This part closes one end of a flameproof robot's welded steel hull. It forms the end wall of the battery well, the floor of an equipment bay and the bay's outer wall.

Datum: robot centre, floor level; x points to this end.
- Outer faces: well wall x = 130, bay underside z = 326, end wall x = 354.
- It stands on the well floor at z = 123 and meets the top plate at z = 501.
- The side plates' inner faces are at y = ±162.
- A bulkhead crosses the bay at x = 152. An outside rib at y = 0 braces well wall and bay floor.
- Two cable bosses with 25.8 mm plugs enter the end wall at y = ±107, z = 370.

The hull is tested at 15 bar and must stay elastic. It works outdoors. We need 240 a year.

Pressure sets the thickness. The worst field is the end wall, 167 mm between bay floor and top plate. As a clamped plate 8 mm thick it sees about 0.5 x 1.5 MPa x (167/8)² = 327 MPa, and S355 yields at 355. At 6 mm it would see 581 MPa.

I make all three walls from one laser-cut strip, 324 mm wide, with two bends. Three separate plates would put two more weld seams into corners that the pressure bends. The inside bend radius is 12 mm, 1.5 times the thickness.

The strip ends square on the well floor and under the top plate, where it is welded. The two boss holes are 26 mm, 0.2 mm over the plugs, and are drilled after bending so that they keep their height over the bay floor.

The model, in build123d:

```python
"""Hull end. One wall of the battery well, the floor of a bay and its end wall.
The origin is the robot's x = 350, y = 0, z = 330, where the middles of the bay floor and the end wall meet."""

from build123d import *

DOWN = (Align.CENTER, Align.CENTER, Align.MAX)
HULL_X, HULL_Y, FLOOR_Z, TOP_Z = 354, 170, 326, 520
WELL_X, WELL_Z = 130, 111
SIDE_T = 8
BELLY_T = 8
WELL_T = 12
TOP_T = 19
EAVES_Z = TOP_Z - TOP_T
BELLY_W = 2 * (HULL_Y - SIDE_T)
END_PATH = [(WELL_X - HULL_X, WELL_Z + WELL_T - FLOOR_Z - BELLY_T / 2), (WELL_X - HULL_X, 0), (0, 0), (0, EAVES_Z - FLOOR_Z - BELLY_T / 2)]
GLAND_PLUG = 26
DRIVE_CABLE_Z = 370
DRIVER_Y = 107
ALONG_X = Rot(0, 90, 0)


def bent_section(path, t, radius=None):
    """Section of a sheet whose middle follows the path; the inside radius is 1.5 thicknesses unless given."""
    with BuildSketch(Plane.XZ, mode=Mode.PRIVATE) as sheet:
        with BuildLine():
            middle = FilletPolyline(*path, radius=(radius or 1.5 * t) + t / 2, mode=Mode.PRIVATE).wire()
            for e in middle.edges():
                for s in (-t / 2, t / 2):
                    points = [e @ u + (e % u).cross(Vector(0, 0, s)) for u in (0, 0.5, 1)]
                    Line(points[::2]) if e.geom_type == GeomType.LINE else ThreePointArc(points)
            for u in (0, 1):
                Line([middle @ u + (middle % u).cross(Vector(0, 0, s)) for s in (-t / 2, t / 2)])
        make_face()
    return sheet.sketch


def drill(places, d, depth):
    with Locations(*places):
        Cylinder(d / 2, depth, align=DOWN, mode=Mode.SUBTRACT)


middle = FLOOR_Z + BELLY_T / 2
with BuildPart() as end:
    extrude(bent_section(END_PATH, BELLY_T), BELLY_W / 2, both=True)
    drill([Pos(BELLY_T / 2, s * DRIVER_Y, DRIVE_CABLE_Z - middle) * ALONG_X for s in (-1, 1)], GLAND_PLUG, BELLY_T)

result = end.part
```
